- Left outer wall of a low cart's welded body, and half of its nose face. 150 a year, indoors.
- Datum: y from the nose face, z from the floor. Outer face 275 mm from the centre plane; body ends at y 1,650, clearance 25.
- Top: z 305, but 274 behind y 1,140 for a deck rail.
- Scanner: z 135–200 open back to y 165; nose open within 62 mm of the centre plane.
- Bumper inside the wall, z 36–135, corners rounded to 22 mm; M5 at (55, 60), (55, 112).
- Console: M6 through the nose face, 134 and 212 mm from centre, z 236.
- Drive plate: M8 at y 235, 385, 535, z 287.
- Rear axle: M8 at y 1,456 and 1,544, z 90; 1,200 N upward.
- Openings, with M5 patterns in brackets: contacts 216x64 (234x98) at (868,110); heat plate 184x100 (208x118) at (1270,195); isolator bar 48x12, put through upright from inside, then turned outside the wall on a 14 mm spindle, at (1206,96), M5 at y ±26, z 62.
- Charger: M5 (66x188) at (1061,168). Lamp: M12 at (135,256).

The wall is frame and skin at once, so I make it from one 4 mm sheet of S235, laser-cut and bent round the nose. The bend has an 18 mm inside radius, which leaves no weld or sharp edge at the corner that meets people first.

The rear axle sets the local load: 600 N a screw on an 8 x 4 mm bearing area is 19 MPa. The thickness therefore serves stiffness and welding more than strength.

The scanner slot runs right through the bend to y 165. Below it the front edge stands back to y 24, just behind the bumper's rounded corner. The nose face is cut down to z 260 between the cheeks, so the console can slope over it.

All openings and screw holes are cut in the flat, in the same set-up as the outline. The window corners have a 4 mm radius. After welding, the wall is powder coated with the body.

The model, in CadQuery:

```python
"""Left side."""

import cadquery as cq

HALF = 275  # half width
LENGTH = 1650
WALL = 4  # sides, front bulkhead, rear wall and bumper
INNER = HALF - WALL
BOTTOM, TOP = 25, 305
STEP_Y, STEP_TOP = 1140, 274  # the sides step down under the rear stand
CORNER = 18  # inside radius of the nose's corners
NOSE = 165  # depth of the scanner slot
SLOT_LOW, SLOT_HIGH = 135, 200
FASCIA_TOP, CHEEK_X, BAY = 260, 245, 62  # BAY: half width of the scanner bay
LIP_Y, LIP_LOW = 24, 36
BUMPER_SCREWS = [(55, 60), (55, 112)]
FASCIA_SCREW_X, FASCIA_SCREW_Z = (134, 212), 236
MARKER_AT = (135, 256)
DECK_SCREW_Y = (235, 385, 535)
CHARGE_AT, CHARGE_WINDOW, CHARGE_SCREWS = (868, 110), (216, 64), (234, 98)
CHARGER_AT, CHARGER_SCREWS = (1061, 168), (66, 188)
HEAT_AT = (1270, 195)
HEAT_WINDOW = (184, 100)
HEAT_SCREWS = (208, 118)
ISOLATOR_AT, ISOLATOR_SCREWS, ISOLATOR_SCREW_Z = (1206, 96), 52, 62
STEER_Y, WHEELBASE = 500, 1000
REAR_Y = STEER_Y + WHEELBASE
AXLE_SCREWS = 88
AXLE_SCREW_Z = 90
PLATE_T = 20
PLATE_TOP = 297
PLATE_LOW = PLATE_TOP - PLATE_T
CLEAR = {3: 3.4, 4: 4.5, 5: 5.5, 6: 6.6, 8: 9, 10: 11}
SIDES = (-1, 1)


def grid(middle, apart):
    """The four corners of a hole pattern."""
    return [(middle[0] + i * apart[0] / 2, middle[1] + j * apart[1] / 2) for i in SIDES for j in SIDES]


def holes(d, points):
    return cq.Workplane("YZ", origin=(-HALF, 0, 0)).pushPoints(points).circle(d / 2).extrude(WALL)


def window(middle, size):
    return cq.Workplane("YZ", origin=(-HALF, *middle)).rect(*size).extrude(WALL).edges("|X").fillet(4)


LEFT_SCREWS = {"Charge screw": grid(CHARGE_AT, CHARGE_SCREWS), "Charger screw": grid(CHARGER_AT, CHARGER_SCREWS), "Heat plate screw": grid(HEAT_AT, HEAT_SCREWS),
               "Isolator screw": [(ISOLATOR_AT[0] + s * ISOLATOR_SCREWS / 2, ISOLATOR_SCREW_Z) for s in SIDES]}
DECK_SCREWS = [(y, PLATE_LOW + PLATE_T / 2) for y in DECK_SCREW_Y]
REAR_SCREWS = [(REAR_Y + s * AXLE_SCREWS / 2, AXLE_SCREW_Z) for s in SIDES]

# the cheek wraps round the nose and forms half of the fascia
BEND = CORNER + WALL
side = (
    cq.Workplane("XY", origin=(0, 0, BOTTOM))
    .moveTo(-HALF, LENGTH)
    .lineTo(-HALF, BEND)
    .tangentArcPoint((-HALF + BEND, 0), relative=False)
    .lineTo(-BAY, 0)
    .lineTo(-BAY, WALL)
    .lineTo(-HALF + BEND, WALL)
    .tangentArcPoint((-INNER, BEND), relative=False)
    .lineTo(-INNER, LENGTH)
    .close()
    .extrude(TOP - BOTTOM)
)

slot = [(0, BOTTOM), (NOSE, BOTTOM), (LIP_Y, LIP_LOW), (LIP_Y, SLOT_LOW), (NOSE, SLOT_LOW), (NOSE, SLOT_HIGH), (0, SLOT_HIGH)]
side = side.cut(cq.Workplane("YZ").polyline(slot).close().extrude(-HALF))
side = side.cut(
    cq.Workplane("XY", origin=(-HALF, STEP_Y, STEP_TOP)).box(HALF, LENGTH - STEP_Y, TOP - STEP_TOP, centered=False)
)
side = side.cut(
    cq.Workplane("XY", origin=(-CHEEK_X, 0, FASCIA_TOP)).box(CHEEK_X, WALL, TOP - FASCIA_TOP, centered=False)
)

side = side.cut(
    cq.Workplane("XZ")
    .pushPoints([(-x, FASCIA_SCREW_Z) for x in FASCIA_SCREW_X])
    .circle(CLEAR[6] / 2)
    .extrude(-WALL)
)
for d, places in ((CLEAR[5], BUMPER_SCREWS), (CLEAR[8], DECK_SCREWS + REAR_SCREWS), (12.5, [MARKER_AT])):
    side = side.cut(holes(d, places))

for middle, size in ((CHARGE_AT, CHARGE_WINDOW), (HEAT_AT, HEAT_WINDOW)):
    side = side.cut(window(middle, size))
side = side.cut(cq.Workplane("YZ", origin=(-HALF, *ISOLATOR_AT)).slot2D(52, 16, 90).extrude(WALL))
side = side.cut(holes(CLEAR[5], sum(LEFT_SCREWS.values(), [])))

result = side
```
